This part keeps walls and furniture away from the four propellers of an 80 g toy quadcopter. It takes the first blow in a 1 m drop, 0.78 J, at any corner.

Heights are from the floor; the plan datum is the craft's centre. The rotor axes lie on the diagonals, 75 mm out. The propellers are 96 mm across, with the blade tips at about z = 51 to 53 and the hub tops at 54.5. The hubs must not touch the floor when the craft lands upside down.

The ABS frame offers three seats round each rotor at z = 36: one 15.5 mm outboard, and two 12.4 mm from the axis at 88 degrees to the arm. Each is a slot 3.0 x 3.5 mm and 1.2 deep, long side toward the craft's centre. A 1.4 mm screw comes up through it to z = 37.8. Between the seats the arm is up to 19.4 mm wide and ends 87.9 mm out.

Stay within 250 x 250 mm and z = 65. Yearly need: 100,000.

A guard that cracks at the first wall is useless, so it is moulded in PP, which bends and recovers. One piece lets neighbouring lobes share a corner hit.

The rim is a 1.9 mm rod, 59.5 mm from each rotor axis, which leaves 10.5 mm to the blade tips. Bars of 1.6 mm bridge the notches between lobes. The whole measures 227 mm square.

Twelve 1.8 mm spokes run level at z = 37.2 and sweep up only beyond 31 mm, so they pass about 8 mm under the tips. Flat gussets spread their load into the rim. A 1.4 mm band joins the three bosses round each arm's end.

PP's shrinkage varies over this span. The 2.8 mm stubs therefore fit the slots closely across, but can move along them, 0.35 mm outward and 0.3 mm inward, where the outer boss meets the arm's end. Four tabs rise to z = 64, 9.5 mm past the hubs. To pass them by 2 mm would be too little. With the craft at rest upside down each tab bears 0.2 N, under which a spoke alone would sag 0.2 x 41³ / (3 x 1400 x 0.52) = 6 mm; with the rim's help it still sags over 3 mm, and the hubs would touch the floor. The height of 9.5 mm keeps them 3 mm clear at rest even without the rim's help. In a fall the guard gives more than that, and the hubs will still knock the floor for a moment. There the need stays missed: to stop the craft within 9.5 mm after a 1 m fall takes 0.78 / 0.0095 = 82 N on average, some 100 times its weight, and the limit of z = 65 allows only 1 mm more. The buyer must be told so before the mould is cut, and craft must be dropped upside down to see whether hubs and shafts bear the knock.

The model, in FreeCAD:

```python
"""Guard."""

import math
import FreeCAD as App
import Part
from FreeCAD import Vector

ROTOR_U = 75
ARMS = {"front left": -45, "front right": -135, "rear right": 135, "rear left": 45}
SEAM_Z = 36
DRAFT = 1
EAR_H = 3.4  # height of an ear, the lug on the frame that holds one of the guard's seats
EAR_RECESS = 1.2
RIM_R, RIM_Z, RIM_D, BOW_R, BAR_D = 59.5, 51.5, 1.9, 11.5, 1.6
SPOKE_D, SPOKE_Z, SPOKE_FLAT_R = 1.8, 37.2, 31
SPOKES = [(0, 15.5), (88, 12.4), (-88, 12.4)]  # angle from the arm, radius of its boss
GUARD_BOSS_D, GUARD_BOSS_H = 4.6, 3.5
YOKE_T, YOKE_FOOT_R = 1.4, 17.2  # the flat band that joins a lobe's three bosses round the arm's end, and how far its webs run out along the side spokes
YOKE_INSIDE, YOKE_OUTSIDE = [(75.4, 10.2), (81, 8.25), (85, 5.15), (88.2, 3.5)], [(79.6, 10.5), (84, 7.9), (88.4, 4.7)]  # u, w
GUSSET, GUSSET_T, TAB_W, TAB_TOP_W, TAB_T, TAB_H = 4.2, 1.4, 9.6, 7.4, 1.6, 12.5  # the tabs keep the hubs off the floor, though the spokes sag when the craft lies upside down
GUARD_SEAT_Z = SEAM_Z - EAR_H + EAR_RECESS
STUB_D, STUB_L = 2.8, 1.2  # each boss has a stub that pilots it in its ear and takes a screw
SCREW_L = 4
PILOT_D = 1.1
ORIGIN, Z_AXIS = Vector(0, 0, 0), Vector(0, 0, 1)


def polar(r, angle):
    return Vector(r * math.cos(math.radians(angle)), r * math.sin(math.radians(angle)), 0)


def post(x, y, z0, z1, d, draft):
    """A round boss or core pin, d across at z0, that narrows toward z1."""
    high = abs(z1 - z0)
    return Part.makeCone(d / 2, d / 2 - high * math.tan(math.radians(draft)), high, Vector(x, y, z0), Vector(0, 0, 1 if z1 > z0 else -1))


def on_arms(*shapes):
    return [shape.rotated(ORIGIN, Z_AXIS, angle) for angle in ARMS.values() for shape in shapes]


def sweep_up(part):
    """The point at this part, 0 to 1, of the arc that takes a spoke from its level length up to the rim."""
    run, rise = RIM_R - SPOKE_FLAT_R, RIM_Z - SPOKE_Z
    r = (run ** 2 + rise ** 2) / (2 * rise)
    a = part * 2 * math.atan2(rise, run)
    return Vector(SPOKE_FLAT_R + r * math.sin(a), 0, SPOKE_Z + r * (1 - math.cos(a)))


def spoke_path(start):
    """A spoke's middle line in the xz plane, from its rotor's axis outward: level, then sweeping up to the rim."""
    knee = Vector(SPOKE_FLAT_R, 0, SPOKE_Z)
    level = Part.LineSegment(Vector(start, 0, SPOKE_Z), knee).toShape()
    arc = Part.Arc(knee, sweep_up(0.5), sweep_up(1)).toShape()
    return Part.Wire([level, arc]), arc.Length


def spoke(boss_r):
    path, arc_length = spoke_path(boss_r)
    low = sweep_up(1 - (GUSSET + 2.2) / arc_length)
    profile = Part.Wire(Part.Circle(Vector(boss_r, 0, SPOKE_Z), Vector(1, 0, 0), SPOKE_D / 2).toShape())
    rod = path.makePipeShell([profile], True, False)
    boss = Part.makeCylinder(GUARD_BOSS_D / 2, GUARD_BOSS_H, Vector(boss_r, 0, SEAM_Z))
    boss = boss.makeFillet(0.7, [e for e in boss.Edges if e.CenterOfMass.z > SEAM_Z + GUARD_BOSS_H - 0.01])
    stub = post(boss_r, 0, SEAM_Z, SEAM_Z - STUB_L, STUB_D, 2)
    corners = [low, Vector(RIM_R - 0.2, GUSSET + 0.6, RIM_Z), Vector(RIM_R - 0.2, -GUSSET - 0.6, RIM_Z), low]
    gusset = Part.Face(Part.makePolygon(corners)).extrude(Vector(0, 0, GUSSET_T))
    gusset.translate(Vector(0, 0, -GUSSET_T / 2))
    return rod.fuse(boss).fuse(stub).fuse(gusset).removeSplitter().Solids[0]


def guard_seats():
    """Where the guard's bosses stand on the arm along +x, and the way that each ear points."""
    return [(Vector(ROTOR_U, 0, 0) + polar(r, angle), angle) for angle, r in SPOKES]


def yoke():
    """The band round the end of the arm along +x, with a web out to each spoke."""
    (outer, _), (side, angle) = guard_seats()[:2]
    toe, tip_u = Vector(ROTOR_U, 0, 0) + polar(YOKE_FOOT_R, angle), outer.x + YOKE_FOOT_R - SPOKES[1][1]
    inside = [Vector(u, w, SEAM_Z) for u, w in YOKE_INSIDE]
    outside = [Vector(u, w, SEAM_Z) for u, w in YOKE_OUTSIDE]
    spline = Part.BSplineCurve()
    spline.interpolate(inside)
    tip = Part.makePolygon([inside[-1], Vector(inside[-1].x, 0, SEAM_Z), Vector(tip_u, 0, SEAM_Z), Vector(tip_u, 0.6, SEAM_Z), outside[-1]])
    arc = Part.Arc(outside[2], outside[1], outside[0])
    web = Part.makePolygon([
        outside[0],
        Vector(toe.x + 0.6, toe.y, SEAM_Z),
        Vector(toe.x - 0.6, toe.y, SEAM_Z),
        Vector(side.x - 2, side.y, SEAM_Z),
        inside[0],
    ])
    outline = Part.Wire([spline.toShape()] + tip.Edges + [arc.toShape()] + web.Edges)
    half = Part.Face(outline).extrude(Vector(0, 0, YOKE_T))
    return half.fuse(half.mirror(ORIGIN, Vector(0, 1, 0))).removeSplitter().Solids[0]


def rim_tab():
    """The block that stands on the rim at the end of the arm along +x."""
    u = ROTOR_U + RIM_R - 0.1
    sections = []
    for z, thick, wide in ((RIM_Z, TAB_T, TAB_W), (RIM_Z + TAB_H, TAB_T - 2 * TAB_H * math.tan(math.radians(DRAFT)), TAB_TOP_W)):
        x, y = thick / 2, wide / 2
        sections.append(Part.makePolygon([Vector(u + i * x, j * y, z) for i, j in ((-1, -1), (1, -1), (1, 1), (-1, 1), (-1, -1))]))
    tab = Part.makeLoft(sections, True, True)
    # the two short edges of the top
    return tab.makeFillet(1.2, [e for e in tab.Edges if e.CenterOfMass.z > RIM_Z + TAB_H - 0.01 and e.Length < TAB_T])


pitch = polar(ROTOR_U, 45).x
lobe = Vector(pitch, pitch, RIM_Z)
bow = Vector(pitch + math.sqrt((RIM_R + BOW_R) ** 2 - pitch ** 2), 0, RIM_Z)
joint = lobe + (bow - lobe) * (RIM_R / (RIM_R + BOW_R))  # where a lobe runs into a bow
bow_arc = Part.Arc(Vector(joint.x, -joint.y, RIM_Z), bow - Vector(BOW_R, 0, 0), joint).toShape()
lobe_arc = Part.Arc(joint, lobe + polar(RIM_R, 45), Vector(joint.y, joint.x, RIM_Z)).toShape()
rim = Part.Wire([arc.rotated(ORIGIN, Z_AXIS, a) for a in range(0, 360, 90) for arc in (bow_arc, lobe_arc)])
rim_start = Vector(joint.x, -joint.y, RIM_Z)
rim_profile = Part.Wire(Part.Circle(rim_start, bow_arc.tangentAt(bow_arc.FirstParameter), RIM_D / 2).toShape())
guard = rim.makePipeShell([rim_profile], True, False)

bar_x, bar_y = (pitch + c for c in tuple(polar(RIM_R, 45 - SPOKES[1][0]))[:2])
bar = Part.makeCylinder(BAR_D / 2, 2 * bar_y, Vector(bar_x, -bar_y, RIM_Z), Vector(0, 1, 0))
guard = guard.fuse([bar.rotated(ORIGIN, Z_AXIS, a) for a in range(0, 360, 90)])
for angle, boss_r in SPOKES:
    guard = guard.fuse(on_arms(spoke(boss_r).rotated(ORIGIN, Z_AXIS, angle).translated(Vector(ROTOR_U, 0, 0))))
guard = guard.fuse(on_arms(yoke(), rim_tab()))
guard = guard.cut(on_arms(*[post(at.x, at.y, SEAM_Z - STUB_L, GUARD_SEAT_Z + SCREW_L + 0.6, PILOT_D + 0.04, 0.7) for at, _ in guard_seats()]))

result = guard.removeSplitter()
Part.show(result)
```
